- Carries the electronics and covers in a spraying quadcopter's nose.
- Datum: centreline over the forward cross member; f forward, y sideways.
- Cross members: M4 at f 0, y ±100 and f -85.5, y ±22. The rear pair also holds the tank's front load cell, 18 mm long and 60 mm wide, on top of the tray.
- M4: flight controller f 22 and 62, y ±46; connector box f -56 and -14, y ±70; lower cover f 95, y ±62 and f 58, y ±96.
- M3: positioning unit f 106, y ±22; receiver f 14 and 42, y 76 left.
- Hood legs at f 50, y ±128 and f -38, y ±112: a 6 mm tongue between two outward hooks, 22 mm overall fore and aft, 2.4 mm thick, gripping 2.3 mm.
- Leads: 36 x 18 mm at f -46, y ±92; 12 mm at f 55, y 0.
- Room: beams at y ±157; tank at f -110; cover at f 150 (y ±60) and f 105 (y ±150).
- About 1 kg ahead of f 0, at 3 g.
- 2,000 yearly.

Everything mounts on one level, so a flat plate is enough. I laser-cut it from 5052-H32, which needs no tool for its many holes and slots.

The hood's legs grip 2.3 mm, so the sheet is 2.28 mm. That is also strong enough: 1 kg at 3 g, some 80 mm ahead of the cross member, gives 2.4 N m, and across the 280 mm width that is about 10 MPa.

Each hood leg gets three slots in a row. The tongue's slot is closed and only 0.4 mm longer than the tongue, so it locates the hood. The two outer slots give the hooks room to bend inward as they pass. The strips between the slots are as wide as the sheet is thick.

The outline is 280 mm wide between the beams and tapers to 112 mm at the front, inside the cover, and to 80 mm at the rear, ahead of the tank. The lead openings have rounded corners, so that edge trim can follow them.

The part in FreeCAD (millimetres):

```python
"""Nose tray. x runs toward the tail and y to the right: the brief's f 0 lies at x = -250, and f is -250 - x. The underside lies on z = 0."""

import math
import FreeCAD as App
import Part
from FreeCAD import Vector

SIDES = (-1, 1)  # left, right
Z = Vector(0, 0, 1)
CLEAR = {3: 3.4, 4: 4.5, 5: 5.5, 6: 6.6, 8: 8.4}  # clearance holes


def cos(angle):
    return math.cos(math.radians(angle))


def outline(*corners):
    """A closed sketch through corners (u, v, radius)."""
    if sum(a[0] * b[1] - a[1] * b[0] for a, b in zip(corners, corners[1:] + corners[:1])) < 0:
        corners = corners[::-1]
    points, runs = [Vector(c[0], c[1], 0) for c in corners], []
    for k, (_, _, radius) in enumerate(corners):
        here = points[k]
        back = (points[k - 1] - here).normalize()
        on = (points[(k + 1) % len(points)] - here).normalize()
        half = back.getAngle(on) / 2
        reach = radius / math.tan(half)
        middle = (back + on).normalize() * (radius / math.sin(half) - radius)
        runs.append([here + back * reach, here + middle, here + on * reach])
    edges = []
    for run, following in zip(runs, runs[1:] + runs[:1]):
        edges.append(Part.Arc(*run).toShape())
        edges.append(Part.LineSegment(run[-1], following[0]).toShape())
    return Part.Face(Part.Wire(edges))


def oblong(length, width, radius, at):
    u0, u1 = at[0] - length / 2, at[0] + length / 2
    v0, v1 = at[1] - width / 2, at[1] + width / 2
    return outline((u0, v0, radius), (u1, v0, radius), (u1, v1, radius), (u0, v1, radius))


def mirrored(*half):
    """The corners of a sketch that is symmetric about its u axis."""
    return [*half, *[(u, -v, radius) for u, v, radius in reversed(half)]]


FRAME_MIDDLE, FRAME_SLOPE = (65, 0, 480), 12  # the arms' hinges are symmetric about this point
PIN_ALONG = 257
FOLD_TILT = 7
ROOT_BOLTS = (-22, 30)
CROSS_HOLES = (22, 100)
front_cross_x = FRAME_MIDDLE[0] - PIN_ALONG * cos(FRAME_SLOPE) - ROOT_BOLTS[0] * cos(FOLD_TILT)
TRAY_T = 2.28
NOSE_SNAPS = [(-300, 128), (-212, 112)]
SNAP_W = 22
SNAP_T = 2.4
SNAP_BARB = 0.8
SNAP_TONGUE = 6
NOSE_TOWERS = [(-345, 62), (-308, 96)]

SIGNAL_EARS = [(x, y) for x in (-21, 21) for y in (-70, 70)]
SIGNAL_AT = (-215, 0)
PILOT_AT = (-292, 0)
RTK_AT = (-356, 0)
RADIO_AT = (-278, -76)
PILOT_SCREWS, RTK_SCREWS, RADIO_SCREWS = [(x, y) for x in (-20, 20) for y in (-46, 46)], [(0, -22), (0, 22)], [(-14, 0), (14, 0)]


def moved(at, holes):
    return [(at[0] + x, at[1] + y) for x, y in holes]


def both_sides(places):
    return [(x, side * y) for x, y in places for side in SIDES]


def drill(d, at):
    return Part.makeCylinder(d / 2, TRAY_T, Vector(at[0], at[1], 0))


def snap_slots(places):
    """Three for each leg: the tongue's, and one for each prong, in which it can give."""
    tongue, half, edge = SNAP_TONGUE / 2 + 0.2, SNAP_T / 2 + 0.2, SNAP_W / 2 - SNAP_BARB + 0.1
    spans = ((-tongue, tongue), (tongue + TRAY_T, edge), (-edge, -tongue - TRAY_T))
    return [Part.makeBox(u1 - u0, 2 * half, TRAY_T, Vector(x + u0, y - half, 0)) for x, y in both_sides(places) for u0, u1 in spans]


NOSE_TRAY_BOLTS = both_sides([(-250, CROSS_HOLES[1])])
FRONT_CELL_BOLTS = both_sides([(front_cross_x, CROSS_HOLES[0])])
NOSE_WAYS = [(-204, -92), (-204, 92), (-305, 0)]
LEAD_HOLE, LEAD_SLOT = 12, (36, 18, 6)  # lined with a grommet and with edge trim

holes = [*NOSE_TRAY_BOLTS, *FRONT_CELL_BOLTS, *both_sides(NOSE_TOWERS), *moved(PILOT_AT, PILOT_SCREWS), *moved(SIGNAL_AT, SIGNAL_EARS)]
small = [*moved(RTK_AT, RTK_SCREWS), *moved(RADIO_AT, RADIO_SCREWS)]
plate = outline(*mirrored((-382, 56, 10), (-322, 140, 10), (-196, 140, 6), (-153, 40, 6))).extrude(Z * TRAY_T)

cuts = [drill(CLEAR[4], at) for at in holes]
cuts += [drill(CLEAR[3], at) for at in small]
cuts += snap_slots(NOSE_SNAPS)
cuts += [oblong(*LEAD_SLOT, at).extrude(Z * TRAY_T) for at in NOSE_WAYS[:2]]
cuts.append(drill(LEAD_HOLE, NOSE_WAYS[2]))

result = plate.cut(cuts)
Part.show(result)
```
